- Job: one visible button on a floor robot that works two switches, start and home, one under each end.
- Datum: the upper face of the key board, and the centre of the opening above it.
- Lid opening: a slot with round ends, 37.8 x 19.8 mm, its top face 10.9 mm above the board. The deck under the lid has a 38.2 x 20.2 mm slot; its underside is 5.9 mm above the board.
- Switch stems: tops 5 mm above the board, 9 mm to each side of centre along the slot.
- Travel: 0.4 mm at a switch, returning by itself.
- Two of the board's 2.2 mm screws, 24 mm to one side of centre and 12 mm to each side along the slot, go up into 5 mm bosses that end 3 mm above the board.
- Indoor use, finger grease, daily presses.
- 100,000 a year.

The button has to fill the slot, work either switch and spring back. Separate springs would add pieces, so I mould cap and springs as one in ABS. The cap is 37 x 19 mm at its top, which leaves about 0.4 mm all round in the lid, and it ends flush with the lid. Walls are 1.5 mm and the roof 1.8 mm.

Two arms, 2.4 wide and 1.1 mm thick, run sideways to 3 mm high eyes that fill the gap between board and bosses, so the existing screws clamp them. Each arm is free for about 12 mm. Even if its end took the whole 0.65 mm, the switch's 0.4 mm and the 0.25 mm gap over its stem, the strain would be 1.5 x 1.1 x 0.65/12² = 0.7 %, which ABS stands for many presses. Two 2.4 mm plungers under the roof end 0.25 mm above the stems, so tolerances do not hold a switch down.

CAD program (OpenSCAD, mm):

```openscad
/* Button. The brief's datum, on the key board's upper face under the centre of the opening, lies at (0, -103, 64.1); the slot runs along Y, and Z is up. */

$fn = 96;
eps = 0.01;

DRAFT = 1;  // upright walls lean by so much
TALL_DRAFT = 0.6;
SMALL_CLEAR = 2.5;
SMALL_BOSS = 5;
LID_TOP = 75;
BUTTON_Y = -103;
BUTTON_LONG = 37;
BUTTON_WIDE = 19;
// key board and its two switches
KEY_Z = 62.5;
KEY_PITCH = 18;
KEY_HIGH = 5;
KEY_EYES = [for (s = [1, -1]) [24, BUTTON_Y + s * 12]];
BOARD_T = 1.6;

seat = KEY_Z + BOARD_T;
low = seat + 1.8;
keys = [for (s = [1, -1]) [0, BUTTON_Y + s * KEY_PITCH / 2]];
ceiling = LID_TOP - 1.8;
edge = 0.3;  // chamfer round the top

// End radius of the button's plan at height z
function end_radius(gap, z) = BUTTON_WIDE / 2 + gap - (z - low) * tan(TALL_DRAFT);

// Slot-shaped block that narrows upwards, with a chamfer at its top
module button_block(gap, bottom, top, chamfer = 0) {
    hull()
        for (s = [1, -1])
            translate([0, BUTTON_Y + s * (BUTTON_LONG - BUTTON_WIDE) / 2, 0]) {
                translate([0, 0, bottom])
                    cylinder(h = top - chamfer - bottom,
                             r1 = end_radius(gap, bottom),
                             r2 = end_radius(gap, top - chamfer));
                if (chamfer > 0)
                    translate([0, 0, top - chamfer])
                        cylinder(h = chamfer,
                                 r1 = end_radius(gap, top - chamfer),
                                 r2 = end_radius(gap, top) - chamfer);
            }
}

module shell() {
    difference() {
        button_block(0.1, low, LID_TOP, edge);
        button_block(-1.4, low - eps, ceiling);
    }
}

// Two flexure arms with their eyes
module arms() {
    root = BUTTON_WIDE / 2 - 1.4;
    for (p = KEY_EYES)
        difference() {
            union() {
                translate([root, p.y - 1.2, low])
                    cube([p.x - root, 2.4, 1.1]);
                translate([p.x, p.y, seat])
                    cylinder(h = 3, d = SMALL_BOSS + 0.5);
            }
            translate([p.x, p.y, seat - eps])
                cylinder(h = 3 + 2 * eps, d = SMALL_CLEAR);
        }
}

// A plunger on each switch
module plungers() {
    tip = seat + KEY_HIGH + 0.25;
    for (p = keys)
        translate([p.x, p.y, tip])
            cylinder(h = ceiling + eps - tip,
                     r1 = 2.4 / 2 - (ceiling - tip) * tan(DRAFT),
                     r2 = 2.4 / 2 + eps * tan(DRAFT));
}

union() {
    shell();
    arms();
    plungers();
}
```
